- Purely for looks: a hinge leaf on the false doors of a 1/14 dump truck's hood. A full-size leaf would be 60 to 80 mm long.
- Four on each machine, 480 a year.
- Sits on flat painted steel, across an engraved door line 0.3 mm wide and 0.25 mm deep. One pair stands 35 mm apart, the other 19.5 mm.
- The sheet behind is 1 mm thick and has no holes at these places.
- It should catch the light against yellow paint, and must not rust or snag a cleaning cloth.
- No load beyond wiping and the odd fingernail.

At 1/14, a 70 mm leaf comes out 5 mm long, so the plate is 5 x 2.6 mm. Stainless 304 stays bright without paint or plating, and the laser cuts all 480 from a small piece of sheet.

It is 0.5 mm thick: enough to throw a visible edge, low enough for a cloth to pass over once the edges are smooth. The laser leaves them sharp, and a sharp edge 0.5 mm proud catches threads. The front edges are therefore rounded by 0.1 mm, by tumbling the cut plates before they are glued on. The back is plain and flat, because with no holes in the hood it has to be glued, and the whole face then holds.

One end is square. The other tapers to 1.2 mm, which reads as a strap hinge and shows which way it points across the door line. All six corners are cut with a 0.3 mm radius, so that they don't catch threads either.

The model, in CadQuery:

```python
"""Dummy hinge."""

import cadquery as cq

plate = (
    cq.Workplane("XY")
    .polyline([(-2.5, -1.3), (1, -1.3), (2.5, -0.6), (2.5, 0.6), (1, 1.3), (-2.5, 1.3)])
    .close()
    .extrude(0.5)
    .edges("|Z")
    .fillet(0.3)
    .faces(">Z")
    .edges()
    .fillet(0.1)  # front edges, tumbled so that a cloth doesn't snag
)

result = plate
```
